A drone's battery and autopilot ride on this tray. X runs aft from the nose, Y sideways, in mm. The pack, 146 × 77 and 830 g, sits at X 295, 15 either way, under two straps 20 wide at X 260 and 330. An 8 g landing loads it with 65 N, down or forward. A stop takes the forward push through M3 blind nuts (barrel 4.2) at X 198, Y ±5.5. A former at X 384 to 387 has 12 mm tabs at Y ±20; another at X 452 has a 12 mm slot in the middle. The autopilot's M3 screws form a 30.5 square round X 162; its guards' tabs, 3 × 8, stand at the screws' X, Y ±37. A 36 mm square receiver is taped at X 104. Foam ribs support the tray at X 127, 208, 276, 314 and 385; the hull leaves 70 of width at X 60, 106 at X 284 and 98 at X 452. 600 a year.

A flat plate on ribs needs little thickness, so this is 3 mm plywood, laser-cut, with all slots and holes made in one pass. Its edge follows the hull from X 60 to 452, and a 12 mm tab enters the former there.

The pack rests on two cross bars, X 246 to 280 and X 310 to 346. Each passes over a foam rib, at X 276 and 314, which takes most of a landing's load. The same bars hold the strap slots, 22 × 3 mm, close beside the pack. Windows beside the bars take out wood that carries little.

Under the receiver I open only 24 × 24 mm, which leaves a 6 mm border for its tape. Former and guards get slots with 0.2 mm of play, and the blind nuts get holes of 4.3 mm.

The part in CadQuery (millimetres):

```python
"""Battery tray."""

import math
import cadquery as cq

PLY = 3
PLAY = 0.2  # in slots of plywood
M3_CLEAR = 3.4
FUSELAGE = [(0.2, 3, 36, 42, 2, 2), (4, 14, 28, 54, 2, 2), (15, 26, 20, 67, 2, 2.1), (40, 38, 12, 82, 2.1, 2.4),
            (80, 48, 5, 99, 2.2, 2.6), (140, 57, 1, 119, 2.3, 2.6), (220, 64, 0, 139, 2.3, 2.6), (300, 68, 3, 152, 2.4, 2.6),
            (380, 69, 6, 158, 2.6, 2.6), (470, 68, 9, 157, 3, 2.6), (560, 65, 13, 151, 3.1, 2.6), (660, 59, 16, 140, 3, 2.6),
            (760, 52, 21, 133, 2.6, 2.6), (880, 42, 32, 131, 2.3, 2.6), (1000, 33, 47, 129, 2.3, 2.6), (1100, 25, 63, 126, 2.3, 2.6),
            (1180, 19, 75, 121, 2.3, 2.5), (1230, 13, 84, 115, 2.2, 2.3), (1258, 6, 94, 110, 2, 2)]
WIDEST = 0.47  # height of the widest line, as a share of the depth
FORMER_X, FORMER_INSET = (452, 688), 7
TAB = 12
TRAY_X, TRAY_Z = 60, 33  # the tray's front end; height of its underside in the hull, drawn here at z = 0
BATTERY = (146, 77, 44)
BATTERY_X = 295
TRIM = 15
STOP_X = BATTERY_X - BATTERY[0] / 2
STOP_HOLE, STOP_ROWS = 9, 11  # from its face to the first pair of holes; between its two rows
BACK_X = BATTERY_X + TRIM + BATTERY[0] / 2 + 1
BACK_TABS = 40
STRAP_W, STRAP_T, STRAP_PITCH = 20, 1.5, 70
PILOT_X, PILOT_BOARD, PILOT_PITCH = 162, (54, 70), 30.5  # open under the canopy, on the 30.5 square of flight controllers
JAW_PLAY = 1.2
JAW_REACH = 3
JAW_BACK = 6
JAW_TAB = 8
GNSS_X = 104
TEE_NUTS = {3: (10, 0.8, 4.2, 2.8), 5: (17, 1.2, 6.5, 6.8)}  # flange, its thickness, barrel, its length


def blend(rows, x, ease=float):
    """The row at x, on a smooth curve that passes through the rows and never overshoots them."""
    keys = [ease(r[0]) for r in rows]
    k = min(max(sum(key <= ease(x) for key in keys) - 1, 0), len(rows) - 2)
    h = keys[k + 1] - keys[k]
    t = (ease(x) - keys[k]) / h

    def slope(j, i):
        p, q = ((rows[m + 1][i] - rows[m][i]) / (keys[m + 1] - keys[m]) for m in (max(j - 1, 0), min(j, len(rows) - 2)))
        return 2 * p * q / (p + q) if p * q > 0 else 0

    return (x, *((1 + 2 * t) * (1 - t) ** 2 * rows[k][i] + t * (1 - t) ** 2 * h * slope(k, i)
                 + t * t * (3 - 2 * t) * rows[k + 1][i] + t * t * (t - 1) * h * slope(k + 1, i) for i in range(1, len(rows[0]))))


def steps(a, b, count):
    return [a + (b - a) * k / count for k in range(count + 1)]


def fuselage_row(x, inset=0.0):
    """The fuselage's row at x, inset under its skin."""
    row, ahead = (blend(FUSELAGE, v, math.sqrt) for v in (x, x + 0.5))
    half, low, high = (row[i] + way * inset * math.hypot(1, 2 * (ahead[i] - row[i])) for i, way in ((1, -1), (2, 1), (3, -1)))
    return x, half, low, high, *row[4:]


def half_width(x, z, inset=0.0):
    _, half, low, high, full_up, full_down = fuselage_row(x, inset)
    mid = low + (high - low) * WIDEST
    share, n = ((z - mid) / (high - mid), full_up) if z > mid else ((mid - z) / (mid - low), full_down)
    return half * (1 - share ** n) ** (1 / n)


def shelf_corners(start, end, z):
    """A plate that lies across the cabin, its edges as far under the skin as the formers'."""
    right = [(x, round(half_width(x, z, FORMER_INSET))) for x in steps(start, end, math.ceil((end - start) / 60))]
    return right + [(x, -y) for x, y in right[::-1]]


BATTERY_SHELF = shelf_corners(TRAY_X, FORMER_X[0], TRAY_Z)
STOP_SCREWS = [(STOP_X - STOP_HOLE - TRIM, way * STOP_ROWS / 2) for way in (-1, 1)]
JAW_TAB_Y = PILOT_BOARD[1] / 2 + (JAW_PLAY + JAW_BACK - JAW_REACH) / 2

strap_slots = (
    cq.Workplane("XY", origin=(BATTERY_X, 0, 0))
    .rarray(STRAP_PITCH, BATTERY[1] + STRAP_T, 2, 2)
    .rect(STRAP_W + 2, PLY)
    .extrude(PLY)
)
pilot = cq.Workplane("XY", origin=(PILOT_X, 0, 0))
pilot_holes = pilot.rarray(PILOT_PITCH, PILOT_PITCH, 2, 2).circle(M3_CLEAR / 2).extrude(PLY)
jaw_slots = (
    cq.Workplane("XY", origin=(PILOT_X, 0, 0))
    .rarray(PILOT_PITCH, 2 * JAW_TAB_Y, 2, 2)
    .rect(PLY + PLAY, JAW_TAB + PLAY)
    .extrude(PLY)
)

tray = (
    cq.Workplane("XY")
    .polyline(BATTERY_SHELF)
    .close()
    .extrude(PLY)
    .moveTo(FORMER_X[0] + PLY / 2, 0)
    .rect(PLY, TAB)
    .extrude(PLY)
    .cut(strap_slots)
    .pushPoints([(BACK_X + PLY / 2, way * BACK_TABS / 2) for way in (-1, 1)])
    .rect(PLY + PLAY, TAB + PLAY)
    .cutBlind(PLY)
    .pushPoints(STOP_SCREWS)
    .circle(TEE_NUTS[3][2] / 2 + 0.05)
    .cutBlind(PLY)
    .cut(pilot_holes)
    .cut(jaw_slots)
)

for x, length, width in ((GNSS_X, 24, 24), (136, 10, 64), (PILOT_X, 20, 78), (229, 34, 76), (BATTERY_X, 30, 88), (363, 34, 86), (419, 54, 76)):  # to lighten it
    window = cq.Sketch().rect(length, width).vertices().fillet(4)
    tray = tray.pushPoints([(x, 0)]).placeSketch(window).cutBlind(PLY)

for x, pitch, length, width in ((GNSS_X + 2, 53, 36, 13), (194, 58, 22, 22)):  # beside the satellite receiver and the stop's tongue
    window = cq.Sketch().rect(length, width).vertices().fillet(4)
    tray = tray.pushPoints([(x, -pitch / 2), (x, pitch / 2)]).placeSketch(window).cutBlind(PLY)

result = tray
```
